The shaft links a switch's outside handle to its mechanism. 3,000 a year.

Datum: the drive cam's outer face, z outward.
- Drive cam, z -3 to 0, and handle, z 9.3 to 13.3: both have 16.15 bores with two flats 11.1 apart, and turn together. An M5 screw holds the handle.
- A crank, z -9.2 to -3.2, bore 10, must turn freely on the shaft. A spring loads it with up to 540 N.
- Inner bearing: plastic, z -20.2 to -9.4, bore about 10.4. The switch's rotor has a 10 mm pilot in the same bore, which reaches out to z = -16.5; the shaft must stay clear of it.
- The plastic cover's inner face is at z = 2.3, hole 16.2. Beyond it the shaft passes steel with 16.5 holes and an O-ring for a 16 shaft.
- The shaft must not pull out.
- Torque: 200 N on a 139 handle, 28 N m.

The flats decide the steel. In the 3 mm cam, 28 N m acts as a couple over about 7.7 mm, or 3,600 N on each half-flat of 5.8 x 3 mm. That averages 210 MPa and peaks at about twice that. Mild steel would bruise and the handle would grow loose, so I use quenched and tempered 42CrMo4.

All else is round, so it is turned from bar, and the two pairs of flats are milled in line. They are 11 mm apart on the 16 mm diameter.

A 19 mm collar, 2.1 mm thick, sits between cam and cover. It keeps the shaft in, with 0.2 mm of end play. The plain 16 mm journal beyond it serves the seal.

Inward, a 9.9 mm pilot carries the loose crank and runs 6.6 mm into the plastic bearing. Even all 540 N there is about 8 MPa. The outer end is tapped M5, 12 mm deep.

The model, in FreeCAD:

```python
"""Shaft."""

import FreeCAD as App
import Part
from FreeCAD import Vector

WIDTH = 224
SHEET = 1.5
PILOT_D = 10
CASE_WALL = 2
SHAFT_D, SHAFT_FLATS, SHAFT_TAP, SHAFT_PILOT, COLLAR_T, PILOT_L = 16, 11, 12, PILOT_D - 0.1, 2.1, 16
CAM_X = WIDTH - SHEET - CASE_WALL - COLLAR_T - 0.2
CAM_T = 3
LOCK_T = 3
HANDLE_X = WIDTH + LOCK_T + 0.5
HANDLE_T = 4


def turned(profile):
    """Revolves (radius, z) points about z."""
    points = [Vector(r, 0, z) for r, z in profile]
    face = Part.Face(Part.makePolygon(points + points[:1]))
    return face.revolve(Vector(0, 0, 0), Vector(0, 0, 1), 360)


def spindle_profile(d, pilot, end):
    """Pilot, cam seat, collar and journal; z = 0 is the cam's outer face, and z points out of the box."""
    return [(pilot / 2 - 0.5, -PILOT_L), (pilot / 2, 0.5 - PILOT_L), (pilot / 2, -CAM_T), (d / 2, -CAM_T), (d / 2, 0),
            (d / 2 + 1.5, 0), (d / 2 + 1.5, COLLAR_T), (d / 2, COLLAR_T), (d / 2, end - 0.4), (d / 2 - 0.4, end)]


SHAFT_END = HANDLE_X + HANDLE_T - 0.2 - CAM_X


def spindle(d, flats, pilot, end, seats):
    shape = turned([(0, -PILOT_L), *spindle_profile(d, pilot, end), (0, end)])
    for z0, z1 in seats:
        for x in (-d, flats / 2):
            shape = shape.cut(Part.makeBox(d - flats / 2, 2 * d, z1 - z0, Vector(x, -d, z0)))
    return shape


# keyed to the drive cam and the handle; the crank turns freely on the pilot
shaft = spindle(SHAFT_D, SHAFT_FLATS, SHAFT_PILOT, SHAFT_END, [(-CAM_T, 0), (HANDLE_X - CAM_X, SHAFT_END)])
shaft = shaft.cut(Part.makeCylinder(5 / 2, SHAFT_TAP, Vector(0, 0, SHAFT_END - SHAFT_TAP)))
shaft = shaft.cut(Part.makeCylinder(4.2 / 2, SHAFT_TAP + 2, Vector(0, 0, SHAFT_END - SHAFT_TAP - 2)))

result = shaft.removeSplitter()
Part.show(result)
```
